- Closes the back of a robot's base round the battery door, and holds the operator's switches.
- Datum: floor level on the robot's centre line; y sideways, z up.
- The base's rear is flat between y ±280. The shoulder above begins at z 405, and other covers end near z 60.
- Two battery trays, 299 mm wide together, go in through the opening and are screwed to the chassis floor at z 68.5. The packs slide out along them.
- The door laps 22 mm over the panel at the sides and is held by M5 screws at y ±166, z 110 and 330.
- Four hooks inside carry the panel, at y ±182, z 68.5 and 355.
- Four switches and sockets for 22.3 mm keyed holes: y ±225, z 230 and 310.
- Two M18 sensors: y ±225, z 140.
- Indoor dust and knocks; 60 a year.

Since packs slide out at floor level, the opening can't have a sill. The panel becomes an upside-down U: two sides 124 mm wide, joined by a 39 mm bridge over the door. On its own it is limp, but four hooks tie it to the chassis at top and bottom.

It is a flat 1.5 mm DC01 sheet, so one laser cut makes every opening. It is powder coated after the hooks are spot-welded on. It measures 558 x 344 mm, and ends 0.9 mm short of the flat's edge at each side and 1 mm below the shoulder. The angled covers beside it stop 0.9 mm short too, so the side seams are 1.6 mm wide outside and 0.4 mm inside.

The hatch is 310 mm wide, 5.5 mm clear of the trays on each side. The sheet is too thin to tap, so the door's screws get 6.4 mm holes for pressed-in M5 nuts. Each 22.3 mm switch hole has a 3.2 mm key recess, which stops the switch turning. The sensor holes are 18.3 mm.

The part in CadQuery (millimetres):

```python
"""Rear panel."""

import cadquery as cq

SIDES = (-1, 1)  # left, right
HALF_LENGTH = 392
END_Y = 280
SKIRT_Z = 60
BELT_Z = 405
SKIN = 1.5
CLINCH = {4: (5.4, 7.9), 5: (6.4, 8.7)}
SEAM = 0.9
COVER_TOP = BELT_Z - 1  # the base's covers end a seam below the shoulder
HATCH_W, HATCH_HIGH, DOOR_LAP, DOOR_SCREW_Z = 310, 365, 22, (110, 330)
REAR_Y, SENSOR_Z, SWITCH_Z, SOCKET_Z = 225, 140, 310, 230
SENSOR_D, BUTTON_D = 18, 22  # M18 barrel of IEC 60947-5-2; 22.3 panel hole of IEC 60947-5-1
KEY_W, KEY_REACH = 3.2, 24.1  # that hole's key recess


def keyed_holes(panel, points):
    """Cuts the panel holes of buttons and switches, each with its key recess, which points up on this panel."""
    d = BUTTON_D + 0.3
    key = KEY_REACH - d / 2
    return (
        panel.pushPoints(points)
        .circle(d / 2)
        .cutThruAll()
        .pushPoints([(y, z + key / 2) for y, z in points])
        .rect(KEY_W, key)
        .cutThruAll()
    )


DOOR_SCREWS = [(s * (HATCH_W + DOOR_LAP) / 2, z) for s in SIDES for z in DOOR_SCREW_Z]  # y, z
PANEL_HOLES = [(s * REAR_Y, z) for s in (1, -1) for z in (SWITCH_Z, SOCKET_Z)]

# Its hatch is open down to the floor plate, for the packs
hatch = (
    cq.Workplane("YZ", origin=(HALF_LENGTH, 0, HATCH_HIGH / 2))
    .rect(HATCH_W, HATCH_HIGH)
    .extrude(2 * SKIN, both=True)
    .edges("|X")
    .fillet(10)
)
panel = (
    cq.Workplane("YZ", origin=(HALF_LENGTH, 0, 0))
    .moveTo(0, (SKIRT_Z + COVER_TOP) / 2)
    .rect(2 * (END_Y - SEAM), COVER_TOP - SKIRT_Z)
    .extrude(-SKIN)
    .cut(hatch)
    .pushPoints(DOOR_SCREWS)
    .circle(CLINCH[5][0] / 2)
    .cutThruAll()
    .pushPoints([(s * REAR_Y, SENSOR_Z) for s in SIDES])
    .circle(SENSOR_D / 2 + 0.15)
    .cutThruAll()
)

result = keyed_holes(panel, PANEL_HOLES)
```
